Two plastic fibres, 2.2 mm thick, must run from a sensor box on a robot's turning hub rearward to a coupler. Design their duct, carried by the box alone.

Datum: hub axis, x toward the box, z = 0 on the box's tray.
- The hub is 131 across.
- The tray has M3 threads at (78, 57) and (88, 57). A separate 3 mm clamp plate lies over what is screwed there.
- The box's wall is at x = 69 to 70, with an opening from y = 67.5 to the end wall at 84, 11.5 high.
- The coupler, 16 x 11 x 7.6, is glued down between x = -80 and -64, in the middle of the duct.
- The fibres enter from the box's inside with a bend radius of 30.
- An arm turns 21.5 above the tray.

The load is only the coupler and fibres, turned at 360°/s. Clean room; 200 a year.

A folded U gives the long overhang its stiffness, so I cut the duct from 1.2 mm 5052 sheet and fold it twice. It runs from x = -90 to 94. At 15.8 mm wide outside it lies between y = 68 and 83.8: 2.5 mm clear of the hub, and within the box's opening. Inside, 13.4 mm leaves 1.2 mm on each side of the coupler.

The outer leg is 11 mm high and shields fibres and coupler. The leg toward the hub is only 6 mm, so that it clears the press brake's punch in so narrow a channel.

Inside the box that leg is cut away, and the floor widens into a flat foot with two 3.4 mm holes for the tray's screws. The fibres can then sweep in without crossing an edge. The outer leg's rear corner is rounded.

CAD program (CadQuery, mm):

```python
"""Cable duct."""

import cadquery as cq

CLEAR = {2.5: 2.9, 3: 3.4, 4: 4.5, 5: 5.5, 6: 6.6, 8: 9}
BOX_X0 = 69
DUCT_HOLES = ((78, 57), (88, 57))
DUCT_Y0, DUCT_Y1, DUCT_H, DUCT_END, DUCT_T = 68, 83.8, 11, -90, 1.2
DUCT_LIP = 6  # the leg toward the hub is lower, to clear the brake's punch
DUCT_FOOT_XS = (73, 94)
DUCT_FOOT_Y = 52


def slab(x0, x1, y0, y1, z0, z1):
    return cq.Workplane("XY", origin=(x0, y0, z0)).box(x1 - x0, y1 - y0, z1 - z0, centered=False)


def channel(plane, u0, u1, v0, v1, t):
    """Section of a folded U with its floor at v0 and its legs up to v1; the inside radius is one thickness."""
    return (
        plane.moveTo(u0, v1)
        .lineTo(u0, v0 + 2 * t)
        .tangentArcPoint((u0 + 2 * t, v0), relative=False)
        .lineTo(u1 - 2 * t, v0)
        .tangentArcPoint((u1, v0 + 2 * t), relative=False)
        .lineTo(u1, v1)
        .lineTo(u1 - t, v1)
        .lineTo(u1 - t, v0 + 2 * t)
        .tangentArcPoint((u1 - 2 * t, v0 + t), relative=False)
        .lineTo(u0 + 2 * t, v0 + t)
        .tangentArcPoint((u0 + t, v0 + 2 * t), relative=False)
        .lineTo(u0 + t, v1)
        .close()
    )


def make_cable_duct():
    """Channel that leads the wafer sensor's fibres rearward past the hub."""
    inner_end, mouth = DUCT_FOOT_XS[1], BOX_X0 + 2
    duct = (
        channel(cq.Workplane("YZ").workplane(offset=DUCT_END), DUCT_Y0, DUCT_Y1, 0, DUCT_H, DUCT_T)
        .extrude(inner_end - DUCT_END)
        .edges("|Y").edges("<X").edges(">Z")
        .fillet(8)
        .cut(slab(DUCT_END, inner_end, DUCT_Y0, DUCT_Y0 + DUCT_T, DUCT_LIP, DUCT_H))
    )
    # Foot inside the box
    holes = cq.Workplane("XY").pushPoints(DUCT_HOLES).circle(CLEAR[3] / 2).extrude(DUCT_T)
    return (
        duct.cut(slab(mouth, inner_end, DUCT_Y0, DUCT_Y0 + 3, 0, DUCT_H))
        .union(slab(*DUCT_FOOT_XS, DUCT_FOOT_Y, DUCT_Y0 + 3, 0, DUCT_T))
        .cut(holes)
    )


result = make_cable_duct()
```
